This shaft joins a servo's output gear to its angle sensor, bears the output's lower end and carries a loose gear between them. Datum: the nylon thrust face on the deck, z up, mm.

Below the face is a 1.03 hole down to −0.85, then the sensor to −3.25. Its hollow rotor takes a 1.0 D-shaft with the flat 0.3 from the axis, and must feel no thrust. Above the face is a well 2.0 across and 0.35 deep. A neighbouring wheel leaves 1.2 across from 0.6 to 1.4.

The loose gear has a 0.73 bore and stands from 1.65 to 4.4. The acetal output gear starts at 4.5. Its bore is 0.68 for 1.0, then 0.62 to a floor at 6.9, and it must pass torque at any angle.

Loads: 20 N down, and 4.8 N sideways at the hole. 300,000 a year.

A push on the horn has to stop before it reaches the sensor, so a collar 1.8 across and 0.3 thick stands on the deck. It presses 20 / 1.54 = 13 MPa on the nylon and stays inside the well, under the neighbouring wheel.

The 1.0 journal runs from the sensor up to 1.65, where its shoulder carries the loose gear. Above that the axle is 0.7. The side load bends it by 4.8 × 4.9 = 24 N·mm at the output gear, or 700 MPa, hence hardened 420 stainless.

The top end has a plain seat, 0.02 tight, that centres the gear, then eight knurl ridges of 0.67 that hold in any position. The flat begins at −0.95, just below the deck, so the bearing stays fully round.

The blank is headed from wire and knurled. Heading alone cannot hold the end play, so the collar's underside, the shoulder and the tip are ground after hardening, with the journals and the flat.

CAD program (CadQuery, mm):

```python
"""Potentiometer shaft. The output's lower journal and the second gear's axle. Its collar, on z = 0, leads a push on the horn into the deck, past gear and potentiometer."""

import cadquery as cq

WALL = 0.6
SEAT_GAP = 0.1
LEAD_IN, SMALL_LEAD_IN = 0.15, 0.05
DECK_Z = 9.7
SEAT_H = 0.25
WHEEL_WIDTHS = (0.8, 0.8, 1.55)
WHEEL_GAP = 0.25
FIRST_Z = DECK_Z + SEAT_H
SECOND_Z = FIRST_Z + WHEEL_WIDTHS[0] + WHEEL_GAP
THIRD_Z = SECOND_Z + WHEEL_WIDTHS[1] + WHEEL_GAP
OUTPUT_Z = THIRD_Z + WHEEL_WIDTHS[2] + WHEEL_GAP
POT_JOURNAL_D, AXLE_D, COLLAR_D, COLLAR_T, COLLAR_WELL_DEPTH, KEY_FLAT = 1.0, 0.7, 1.8, 0.3, 0.35, 0.3  # the flat lies 0.3 from the axis
PRESS_SEAT_L, PRESS_KNURL_L, PRESS_KNURL_D, PRESS_KNURL_BORE = 1.0, 1.4, 0.67, 0.62  # a plain seat, then a knurl that needs no clocking
COLLAR_Z = DECK_Z - COLLAR_WELL_DEPTH
KNURL_RIDGES = 8
RIDGE_R = 0.05
POT_H = 2.4
CEILING_Z = DECK_Z - WALL
POT_Z = CEILING_Z - WALL  # the deck is twice as thick under the collar
FLAT_TOP_Z = POT_Z - SEAT_GAP  # the shaft's flat runs out below the deck and clear of the rotor


def knurl_ridges(d, length):
    """The ridges of a straight knurl on z = 0, pointed at the top, which goes in first."""
    return (
        cq.Workplane("XY")
        .polarArray(d / 2 - RIDGE_R, 0, 360, KNURL_RIDGES)
        .circle(RIDGE_R)
        .extrude(length)
        .faces(">Z")
        .edges()
        .chamfer(0.8 * RIDGE_R)
    )


knurl_z = OUTPUT_Z + PRESS_SEAT_L - COLLAR_Z
bottom_z = POT_Z - POT_H - COLLAR_Z
top_z = knurl_z + PRESS_KNURL_L
profile = [
    (0, bottom_z),
    (POT_JOURNAL_D / 2 - LEAD_IN, bottom_z),
    (POT_JOURNAL_D / 2, bottom_z + LEAD_IN),
    (POT_JOURNAL_D / 2, 0),
    (COLLAR_D / 2, 0),
    (COLLAR_D / 2, COLLAR_T),
    (POT_JOURNAL_D / 2, COLLAR_T),
    (POT_JOURNAL_D / 2, SECOND_Z - COLLAR_Z),
    (AXLE_D / 2, SECOND_Z - COLLAR_Z),
    (AXLE_D / 2, knurl_z - SMALL_LEAD_IN),
    (PRESS_KNURL_BORE / 2, knurl_z),
    (PRESS_KNURL_BORE / 2, top_z - SMALL_LEAD_IN),
    (PRESS_KNURL_BORE / 2 - SMALL_LEAD_IN, top_z),
    (0, top_z),
]
key_flat = (
    cq.Workplane("XY")
    .box(POT_JOURNAL_D, POT_JOURNAL_D, 2 * POT_H, centered=(False, True, False))
    .translate((KEY_FLAT, 0, FLAT_TOP_Z - COLLAR_Z - 2 * POT_H))
)
shaft = (
    cq.Workplane("XZ")
    .polyline(profile)
    .close()
    .revolve(360, (0, 0, 0), (0, 1, 0))
    .union(knurl_ridges(PRESS_KNURL_D, PRESS_KNURL_L - LEAD_IN).translate((0, 0, knurl_z)))
    .cut(key_flat)
)

result = shaft
```
